- Needed: 150 a year, for the legs of a six-axis positioner.
- The part holds a bearing pair in the end of a drive tube, guides the ram that slides over it, and stops the ram at both ends of its stroke.
- Datum: top face of the bearing pair, on the axis; z up.
- Tube: 33.92 mm outside up to z −15.5 mm, then a male M33 × 1 thread from −13 to −0.5 mm.
- Bearings: outer rings 26 mm outside, 21 mm inside; balls and inner rings turn within 22.8 mm.
- Ram: stainless steel, 38 mm bore, slides ±12 mm in grease.
- Stops: at mid-stroke a nut flange, 37 mm across, stands at z 22 mm, and the end of a bush, 34 mm inside and 38 mm outside, at z −35 mm. Each must be stopped after 12 mm.
- It is tightened from above, with screw and nut in place.
- Loads: 900 N from the leg; at a stop the drive adds 1,700 N.

Three jobs meet here: clamp, guide and stop. Bronze CuSn12 does all three, because it slides well on a stainless ram in grease and is strong enough for the thread. The cap is round throughout, so it is turned.

- **Length:** the stops fix both ends, at z 10 and −23 mm, which makes 33 mm.
- **Stop face:** the bush meets a ring 34 to 37.4 mm across, 191 mm²: (900 + 1,700) / 191 = 13.6 MPa.
- **Guide:** only the top 12 mm runs in the ram, at 37.92 mm for 0.08 mm of play. Below it the outside drops to 37.4 mm and stays clear.
- **Clamping:** the inner face has a 23 mm bore, so it presses on the outer rings and leaves balls and inner rings free.
- **Centring:** a 33.94 mm bore below the thread fits the tube with 0.02 mm of play, closer than a thread would.
- **Tightening:** two 2 mm holes in the top face take a pin spanner.

The part in OpenSCAD (millimetres):

```openscad
// Bearing cap. Heights run up the leg's axis from its foot:
// the datum, the top face of the bearing pair, is at BEARING_TOP, z 184.

$fn = 96;

GUIDE_PLAY = 0.08;
LOCATE = 0.02;
STROKE = 12;
BEARING_W = 8;
BEARING_Z = 168;
BEARING_TOP = BEARING_Z + 2 * BEARING_W;
NUT_Z = 206;
GUIDE_D = 34;
CAP_M = 33;
CAP_BORE = 23;
CAP_THREAD_Z = 171;
RELIEF = 2.5;
BUSH_Z = 118;
BUSH_L = 31;
// its two ends are the hard stops
CAP_Z = BUSH_Z + BUSH_L + STROKE;
CAP_TOP = NUT_Z - STROKE;
CAP_BAND = 12;
RAM_BORE = 38;
WRENCH_D = 2;
WRENCH_DEEP = 1.6;
CAP_WRENCH_R = 15;
eps = 0.01;

// Outline [radius, height] of a stepped round from z: each length is [diameter, where it ends].
function steps(z, lengths) = [
    for (i = [0 : len(lengths) - 1])
        for (h = [i == 0 ? z : lengths[i - 1][1], lengths[i][1]])
            [lengths[i][0] / 2, h]
];

// Half section between two rising outlines.
module section(outside, inside) {
    polygon(concat(outside, [for (i = [len(inside) - 1 : -1 : 0]) inside[i]]));
}

CAP_OUT = concat(
    steps(CAP_Z, [[RAM_BORE - 0.6, CAP_TOP - CAP_BAND - 1]]),
    steps(CAP_TOP - CAP_BAND, [[RAM_BORE - GUIDE_PLAY, CAP_TOP]])
);
CAP_IN = steps(CAP_Z, [
    [GUIDE_D - GUIDE_PLAY + LOCATE, CAP_THREAD_Z],
    [CAP_M, BEARING_TOP - RELIEF],
    [CAP_M + 0.4, BEARING_TOP],
    [CAP_BORE, CAP_TOP]
]);

module cap() {
    difference() {
        rotate_extrude() section(CAP_OUT, CAP_IN);
        for (a = [90, 270])
            rotate([0, 0, a])
                translate([CAP_WRENCH_R, 0, CAP_TOP - WRENCH_DEEP])
                    cylinder(d = WRENCH_D, h = WRENCH_DEEP + eps);
    }
}

cap();
```
